A robot arm's shoulder is a hollow casting in which an upright and a level barrel, each 240 mm round, meet at a right angle. Its outer corner is cut off at 45° for access to the drive, and this part closes it. Datum: the middle of the cut face, x down the slope, y across, z outward.

- The outside continues both barrels. The cut face is about 334 x 240 mm.
- M4 threads in the casting lie at (±119, ±73) and (0, ±111). Screw heads must not stand out.
- It presses a foam gasket to 1.25 mm, evenly and lastingly, for IP67.
- A status light, a 10 mm thick clear sheet, shows along y = 0 from x = -4 to 71. It is bonded in and sealed.
- The light's board sits at z = 119 on two 2.2 mm tapping screws at (17, ±15.5).
- 1,500 a year.

The outside is a double-curved corner with wells and bosses, and 1,500 a year pays for a mould, so I choose injection-moulded PC-ABS with a 3 mm wall. It draws square to the joint face. Wells and bosses have 1° of draft that way.

Plastic creeps under a screw and the gasket would slacken. Each screw place therefore has an 8 mm bore for a pressed-in steel sleeve, which stands on the casting and sets the 1.25 mm. The six wells start 10 mm wide over a 3 mm floor. On the sleeve's 1 mm flange, a 4 mm high socket head ends at z = 9.25. Four wells sink it, but at (119, ±73) the barrel falls away and the head's outer edge stands about 0.7 mm out of the skin. I therefore choose M4 button heads to ISO 7380-1, 2.2 mm high, with a 2.5 mm key. At (119, ±73) their 7.6 mm wide edge lies 1 mm under the skin and rounds inward to the top at z = 7.45, so all six wells sink them.

Where the skin meets the joint at a slope it would run out to a feather edge, so the rim ends in a 0.6 mm square land.

The light's slot is 75.2 x 10.6 mm: the 0.6 mm across takes the sheet's scatter, and adhesive fills it. Two bosses inside carry the board, with 1.8 mm pilot holes 9 mm deep.

The model, in build123d:

```python
"""Shoulder cover."""

import functools
import math
from collections import namedtuple
from build123d import *

UPPER_ARM = 950  # J2 to J3
FOREARM = 750  # J3 to J5
WRIST_OFFSET = 185  # J4 to J6
SEAM = 1  # gap between two links
J2_SEAM = 180
J3_SEAM = 110
J4_SEAM = 136
J5_SEAM = 86
ELLIPSE = math.sqrt(0.5)
SKIN = {
    "shoulder": (
        ((120, -190, 0), (0, -190, 0), (-120, -190, 0), 240),
        ((120, -120, 14), (0, 0, 10), (-120, 92, 20), 240),
        ((150, -120, 3), (24, 0, 6), (-15, 120, 55), 240, 1.2),
        ((164, -120, 3), (44, 0, 6), (100, 120, 35), 240),
        ((J2_SEAM, -120, 0), (J2_SEAM, 0, 0), (J2_SEAM, 120, 0), 240)),
    "upper arm": (
        ((J2_SEAM + SEAM, 120, 0), (J2_SEAM + SEAM, 0, 0), (J2_SEAM + SEAM, -120, 0), 240),
        ((204, 120, 14), (297, 0, 40), (426, -120, 128), 240),
        ((221, 560, 240), (286, 530, 240), (351, 500, 260), 138),
        ((208, 862, 44), (284, UPPER_ARM, 40), (374, 1038, 88), 176),
        ((J3_SEAM + SEAM, 862, 0), (J3_SEAM + SEAM, UPPER_ARM, 0), (J3_SEAM + SEAM, 1038, 0), 176)),
    "elbow": (
        ((J3_SEAM, 88, 0), (J3_SEAM, 0, 0), (J3_SEAM, -88, 0), 176),
        ((80, 88, 12), (0, 0, 20), (-86, -88, 62), 176),
        ((78, J4_SEAM - SEAM, 0), (0, J4_SEAM - SEAM, 0), (-78, J4_SEAM - SEAM, 0), 156)),
    "forearm": (
        ((77, J4_SEAM, 0), (0, J4_SEAM, 0), (-77, J4_SEAM, 0), 154),
        ((60, 400, 170), (0, 400, 170), (-60, 400, 170), 120),
        ((63, 686, 17), (0, FOREARM, 30), (-72, 814, 62), 128),
        ((J5_SEAM - SEAM, 686, 0), (J5_SEAM - SEAM, FOREARM, 0), (J5_SEAM - SEAM, 814, 0), 128)),
    "wrist": (
        ((J5_SEAM, 64, 0), (J5_SEAM, 0, 0), (J5_SEAM, -64, 0), 128),
        ((124, 66, 18), (WRIST_OFFSET, 0, 35), (263, -75, 74), 146),
        ((129, 120, 0), (WRIST_OFFSET, 120, 0), (241, 120, 0), 112)),
}
Cover = namedtuple("Cover", "link start end screws sprue")
COVERS = {
    "Shoulder": Cover("shoulder", (116, 120), (-120, -116), ((-119, 73), (0, 111), (119, 73)), -145),
    "Arm foot": Cover("upper arm", (309, -120), (391, 165), ((-139, 0), (-80, 88), (50, 74), (132, 0)), 120),
    "Arm head": Cover("upper arm", (364, 815), (280, 1038), ((-68, 43), (25, 71), (110, 0)), -90),
    "Elbow": Cover("elbow", (-80, 88), (-6, -88), ((-50, 41), (52, 62)), -68),
    "Forearm": Cover("forearm", (0, 814), (-66, 655), ((-61, 39), (22, 42)), 65),
    "Wrist": Cover("wrist", (118, -66), (248, 62), ((-80, 0), (0, 62), (80, 0)), -68),
}
COVER_WALL = 3
COVER_LAND = 0.6  # a cover's rim ends square, where its slope would run out to a feather edge
SPRUE = 4  # its stub stays inside a cover, clipped level with the rim and clear of the gasket
GASKET = 1.25
SLEEVE_D = 8
WELL_D, WELL_FLOOR, WELL_WALL = 10, 3, 2  # for M4 button heads: a socket head would stand out of two of the shoulder cover's wells
WELL_NOTCH = 7  # opens the forearm cover's wells outward, where they would leave a feather edge
DRAFT = 1
SMALL_BOARD = (38, 16, 5, 15.5)
LIGHT_OUTLINE = ((71, 88), (71, 99.5), (20, 150.5), (-4, 136.5), (-4, 122), (37, 122))
LIGHT_T = 10
LIGHT_X = 17
LIGHT_BOARD_Z = 119
LIGHT_PILOT = 1.8
LIGHT_ROOM = (0.2, 0.6)  # in its slot, along and across: the sheet's thickness scatters, and the adhesive fills and seals the gap
UP = (Align.CENTER, Align.CENTER, Align.MIN)


def holes(points, d, start, end, plane=Plane.XY):
    """Drills the part in hand from one level of the plane to another."""
    with Locations(plane.offset(min(start, end))), Locations(*points):
        Cylinder(d / 2, abs(end - start), align=UP, mode=Mode.SUBTRACT)


def inset(line, across, wall):
    """The corners of an outline, moved by the wall toward the outline across from it."""
    ways = [(b - a).normalized() for a, b in zip(line, line[1:])]
    normals = [Vector(-way.Y, way.X) for way in (ways[0], *ways, ways[-1])]
    inward = wall * math.copysign(1, normals[0].dot(across[0] - line[0]))
    moved = [p + (m + n) * (inward / (1 + m.dot(n))) for p, m, n in zip(line, normals, normals[1:])]
    for end in (0, -1):
        moved[end] = line[end] + (across[end] - line[end]).normalized() * wall
    return moved


def blend_end(here, there):
    """The section at which a row's blend runs out toward the next row."""
    rib = []
    for (p, v, blend), (q, w, _) in zip(here, there):
        t = blend / (q - p).length
        weight = v * (1 - t) + w * t
        rib.append(((p * v * (1 - t) + q * w * t) / weight, weight))
    return rib


@functools.cache
def skin(link, wall=0.0):
    """A link's outer body, lofted straight from row to row and blended round each; with a wall, the room inside it."""
    rows = SKIN[link]
    inner, widest, outer = ([Vector(row[k][:2]) for row in rows] for k in range(3))
    turns = [0, *(math.radians((b - a).get_angle(c - b)) / 2 for a, b, c in zip(widest, widest[1:], widest[2:])), 0]
    sections = []
    for row, i, s, o, turn in zip(rows, inset(inner, outer, wall), widest, inset(outer, inner, wall), turns):
        rise, full = Vector(0, 0, row[3] / 2 - wall), row[4] if len(row) > 4 else ELLIPSE
        crotch, back = row[0][2] + wall * math.tan(turn), row[2][2] - wall * math.tan(turn)
        sections.append([(i, 1, crotch), (i + rise, ELLIPSE, crotch), (s + rise, 1, row[1][2]), (o + rise, full, back), (o, 1, back)])
    spans = [[blend_end(a, b), blend_end(b, a)] for a, b in zip(sections, sections[1:])]
    for a, b, c, turn in zip(sections, sections[1:], sections[2:], turns[1:]):
        spans.append([blend_end(b, a), [(p, w * math.cos(turn)) for p, w, _ in b], blend_end(b, c)])
    quarters = [[rib[k:k + 3] for rib in span] for span in spans for k in (0, 2)]
    faces = [Face.make_bezier_surface([[p for p, _ in rib] for rib in q], [[w for _, w in rib] for rib in q]) for q in quarters]
    faces += [face.mirror(Plane.XY) for face in faces]
    for i, o in ((end[0][0], end[4][0]) for end in (sections[0], sections[-1])):
        faces.append(Face(Wire.make_circle((o - i).length / 2, Plane((i + o) / 2, o - i, (o - i).cross(Vector(0, 0, 1))))))
    return Solid(Shell(faces))


def cover_plane(name):
    """The joint face under a cover; its Z points out of the link."""
    start, end = Vector(COVERS[name].start), Vector(COVERS[name].end)
    return Plane((start + end) / 2, end - start, (end - start).cross(Vector(0, 0, 1)))


def cover_screws(name):
    return sorted({(u, side * v) for u, v in COVERS[name].screws for side in (-1, 1)})


def beyond(name, level=0.0):
    """All that lies outside a level over a cover's joint face."""
    length = math.dist(COVERS[name].start, COVERS[name].end) + 90
    return cover_plane(name).location * Solid.make_box(length, 300, 200, Plane((-length / 2, -150, level)))


def rim_outline(name, wall=0.0):
    """The link's section at a cover's joint face, as one smooth curve in that face."""
    plane = cover_plane(name)
    cap = plane.location.inverse() * (skin(COVERS[name].link, wall) & beyond(name))
    rim = cap.faces().filter_by(Plane.XY).sort_by(Axis.Z)[0].outer_wire()
    return Wire(Edge.make_spline([rim @ (k / 48) for k in range(48)], periodic=True))


def drafted_pins(points, d, level):
    """Takes round pins out of the part in hand, from a level up, widening with the mould's draft."""
    with Locations(*[(x, y, level) for x, y in points]):
        Cone(d / 2, d / 2 + 150 * math.tan(math.radians(DRAFT)), 150, align=UP, mode=Mode.SUBTRACT)


def well_notches(name):
    """From each well's floor to the nearest point of the rim."""
    rim = rim_outline(name)
    with BuildSketch(Plane.XY.offset(GASKET + WELL_FLOOR)) as notches:
        for screw in cover_screws(name):
            SlotCenterPoint(tuple(rim.closest_points(Vector(screw))[0])[:2], screw, WELL_NOTCH)
    return notches.sketch


def cover_outside(name):
    """A cover before it is hollowed, with its screw wells."""
    with BuildPart() as dome:
        add(cover_plane(name).location.inverse() * (skin(COVERS[name].link) & beyond(name, GASKET + COVER_LAND)))
        extrude(dome.faces().filter_by(Plane.XY).sort_by(Axis.Z)[0], amount=COVER_LAND, dir=(0, 0, -1))
        drafted_pins(cover_screws(name), WELL_D, GASKET + WELL_FLOOR)
        if name == "Forearm":
            extrude(well_notches(name), amount=WELL_D, taper=-DRAFT, mode=Mode.SUBTRACT)
    return dome.part


def cover_inside(name):
    """The hollow under a cover, round its bosses and the sprue's stub."""
    with BuildPart() as room:
        add(cover_plane(name).location.inverse() * (skin(COVERS[name].link, COVER_WALL) & beyond(name, -GASKET)))
        drafted_pins(cover_screws(name), WELL_D + 2 * WELL_WALL, -2 * GASKET)
        drafted_pins([(COVERS[name].sprue, 0)], SPRUE, -2 * GASKET)
        if name == "Shoulder":
            drafted_pins(light_screws(), 4.6, LIGHT_BOARD_Z)
    return room.part


def light_screws():
    return [(LIGHT_X, side * SMALL_BOARD[3]) for side in (-1, 1)]


def light_slot():
    (right, low), (left, _) = LIGHT_OUTLINE[0], LIGHT_OUTLINE[3]
    with BuildPart() as slot:
        with BuildSketch(Plane(((left + right) / 2, 0, low))):
            Rectangle(right - left + LIGHT_ROOM[0], LIGHT_T + LIGHT_ROOM[1])
        extrude(amount=80)
    return slot.part


name = "Shoulder"

outside, inside, slot = cover_outside(name), cover_inside(name), light_slot()
with BuildPart() as cover:
    add(outside)
    add(inside, mode=Mode.SUBTRACT)
    holes(cover_screws(name), SLEEVE_D, 0, GASKET + WELL_FLOOR)
    if name == "Shoulder":
        add(slot, mode=Mode.SUBTRACT)
        holes(light_screws(), LIGHT_PILOT, LIGHT_BOARD_Z, LIGHT_BOARD_Z + 9)

result = cover.part
```
